A permanent-magnet rotor has a core built of thin sheets, 48 mm long in all. Each sheet must do the following; the datum is the rotor's axis.

- Slide onto a shaft of 24.04 with one keyway, 3 wide and 1.5 deep, and pass on 7.16 N m, which reverses.
- Seat eight arc magnets, 11.7 wide, on a base radius of 16.42, and space them evenly while their glue sets.
- Serve two rows of magnets, each 24 long. The rows are turned 7.5° against each other, and the keyway is straight.
- Carry the magnets' flux, which is steady in the rotor.
- Run at up to 6000 rpm and 120 °C.

At 96 sheets a motor, 2,880,000 are needed a year.

Steady flux causes little loss, so the sheet can be 0.5 thick, in M400-50A: 48 sheets make one row. At nearly three million a year, stamping is the only sensible process, and a second die for the second row would be a waste.

One shape serves both rows because the tab lies 3.75° off a pole's centre. Turned over, the same pack puts its poles 3.75° to the other side, which makes the 7.5° between the rows.

The outside is 32.8 across, which leaves 0.02 for glue under the magnets. Eight ribs, 0.8 wide and 0.8 high, stand in the gaps of about 0.93 between the magnets' feet.

The bore of 24.1 and the 2.94 tab slide on freely; retaining compound takes up the play, as the torque reverses. Four 2 mm holes on a 28.5 circle pilot the strip in the die and align the stack.

CAD program (CadQuery, mm):

```python
"""Rotor lamination."""

import cadquery as cq

ROTOR_SHEET = 0.5
DIE_R = 0.25
POLES, SKEW, CORE_D, CORE_BORE = 8, 7.5, 32.8, 24.1
SPACER_W, SPACER_H, STACKING_HOLE, STACKING_CIRCLE = 0.8, 0.8, 2, 28.5
KEY_W = 3
KEY_DEPTH = 1.5
KEY_PLAY = 0.06


def make_rotor_lamination():
    """The tab lies half the skew off a pole, so the rear pack, turned over, carries the second row."""
    spacer = (
        cq.Workplane("XY")
        .rect(2 * SPACER_H, SPACER_W)
        .extrude(ROTOR_SHEET)
        .edges("|Z")
        .fillet(DIE_R)
        .val()
    )
    key = (
        cq.Workplane("XY")
        .center(0, CORE_BORE / 2)
        .rect(KEY_W - KEY_PLAY, 2 * (KEY_DEPTH - DIE_R))
        .extrude(ROTOR_SHEET)
        .edges("|Z")
        .fillet(DIE_R)
    )
    spacers = (
        cq.Workplane("XY")
        .polarArray(CORE_D / 2, SKEW / 2 + 180 / POLES, 360, POLES)
        .eachpoint(lambda loc: spacer.moved(loc))
    )
    stacking_holes = (
        cq.Workplane("XY")
        .polarArray(STACKING_CIRCLE / 2, SKEW / 2 + 45, 360, 4)
        .circle(STACKING_HOLE / 2)
        .extrude(ROTOR_SHEET)
    )
    return (
        cq.Workplane("XY")
        .circle(CORE_D / 2)
        .circle(CORE_BORE / 2)
        .extrude(ROTOR_SHEET)
        .union(spacers)
        .cut(stacking_holes)
        .union(key)
    )


result = make_rotor_lamination()
```
